Your part is the piston that opens a valve against two nested springs, and also lifts the valve's upper disc when air comes from below. It works in a 100 mm cylinder at 5 bar, which gives 3620 N either way.

Heights start at the shoulder of the tube that carries it. Above the shoulder the tube has an M30x1.5 thread up to 20.5, then is 28 mm across.

The springs press from below. The outer one is 96 mm across, of 8 mm wire, and ends at 11.5; the inner is 76 across, of 6.5 mm wire, and ends at 9.5. Together they give 2040 to 2890 N.

The piston goes 45 mm down. Upward it must be stopped after 6 mm by a plastic face at 43. The upper air hole opens from 24.2 to 27.2, and the 94.5 x 3 O-ring must not run over it.

It belongs to a unit that one fitter lifts, so weight counts. 1,800 a year.

Weight counts and the stresses are low, so the piston is turned from aluminium 6061. Hard anodising, 30 µm thick, protects it where the spring ends rub.

The rim is 99.6 mm across, which leaves 0.2 a side to the cylinder, and 9 thick. A 28.1 mm bore in the hub centres the piston on the tube. The O-ring's groove leaves 2.6 mm for a 3 mm cord: 13% squeeze, to run lightly.

The rim lies at 11.5 to 20.5. Lifted by 6 mm, the groove's upper edge reaches 24, just below the air hole.

Two steps underneath, 79 and 62 mm across, centre the springs with 0.5 mm of play a side.

The hub is 46 mm across and runs up to 37, so it meets the plastic face after 6 mm. Even the full 3620 N on some 870 mm² is only 4 N/mm². Flats of 41 mm near its top take the spanner.

The part in OpenSCAD (millimetres):

```openscad
// Main piston. z = 0 is the underside of its rim, 11.5 above the tube's shoulder.
// The sizes named _Z are heights over the valve's lower end, where the shoulder lies at 523.

$fn = 192;

SEAT_LIFT = 6;
SLIP = 0.1;
RUN = 0.2;
LOOSE = 0.4;
EDGE = 0.5;
RING_SEAT = 0.3;  // a sealing ring sits this tight on its groove's floor, on the diameter
FINE_PITCH = 1.5;
CYLINDER_BORE = 100;
PISTON_TUBE_D = 28;
PISTON_THREAD_D = 30;
PISTON_HUB_D = 46;
PISTON_HUB_Z = 523;
PISTON_THREAD_Z = 544;
PISTON_FLATS = 41;
PISTON_FLATS_H = 10;
PISTON_Z = 534.5;
PISTON_T = 9;
LIFT_PISTON_Z = 566;
PISTON_TOP_Z = LIFT_PISTON_Z - SEAT_LIFT;
PISTON_RING = [94.5, 3];
RING_GROOVE_W = 4;
MAIN_SPRING_D = 96;
MAIN_WIRE = 8;
NESTED_SPRING_D = 76;
NESTED_WIRE = 6.5;
NESTED_SEAT_Z = PISTON_Z - 2;
eps = 0.01;

// The point at a distance from p on the way to q
function toward(p, q, distance) = p + distance * (q - p) / norm(q - p);

// A half section through [radius, height], with the height datum at its origin. A third size chamfers that corner.
module outline(points, datum = 0) {
    n = len(points);
    corners = [for (p = points) [p[0], p[1] - datum]];
    polygon([
        for (i = [0 : n - 1])
            each len(points[i]) == 3
                ? [toward(corners[i], corners[(i + n - 1) % n], points[i][2]),
                   toward(corners[i], corners[(i + 1) % n], points[i][2])]
                : [corners[i]]
    ]);
}

// The half section of a plain ring or groove.
module band(bore, outside, z, height) {
    translate([bore / 2, z])
        square([(outside - bore) / 2, height]);
}

// What two spanner flats take away, on the sides of +y and -y.
module flats(across, z, height) {
    for (side = [0, 1])
        mirror([0, side, 0])
            translate([-across / 2, across / 2, z])
                cube([across, 0.15 * across, height]);
}

module piston_groove(ring) {
    band(ring[0] + RING_SEAT, CYLINDER_BORE, (PISTON_T - RING_GROOVE_W) / 2, RING_GROOVE_W);
}

// The upper end of its hub centres it on the tube; locking compound seals the thread; a step centres each spring
datum = PISTON_Z;
rim = (CYLINDER_BORE - LOOSE) / 2;
hub = PISTON_HUB_D / 2;
crown = PISTON_Z + PISTON_T;
thread = PISTON_THREAD_D / 2;
core = (PISTON_THREAD_D - FINE_PITCH) / 2;
bore = (PISTON_TUBE_D + SLIP) / 2;
pilot = MAIN_SPRING_D / 2 - MAIN_WIRE - EDGE;
nest = NESTED_SPRING_D / 2 - NESTED_WIRE - EDGE;

difference() {
    rotate_extrude()
        difference() {
            outline([
                [thread, PISTON_HUB_Z, RUN],
                [hub, PISTON_HUB_Z, EDGE],
                [hub, NESTED_SEAT_Z - 3],
                [nest, NESTED_SEAT_Z - 3, 1],
                [nest, NESTED_SEAT_Z],
                [pilot, NESTED_SEAT_Z, EDGE],
                [pilot, datum],
                [rim, datum, EDGE],
                [rim, crown, EDGE],
                [hub, crown],
                [hub, PISTON_TOP_Z, EDGE],
                [bore, PISTON_TOP_Z, EDGE],
                [bore, PISTON_THREAD_Z + 5],
                [core, PISTON_THREAD_Z + 4],
                [core, PISTON_THREAD_Z],
                [thread, PISTON_THREAD_Z]
            ], datum);
            piston_groove(PISTON_RING);
        }
    flats(PISTON_FLATS, PISTON_TOP_Z - PISTON_FLATS_H - datum, PISTON_FLATS_H + eps);
}
```
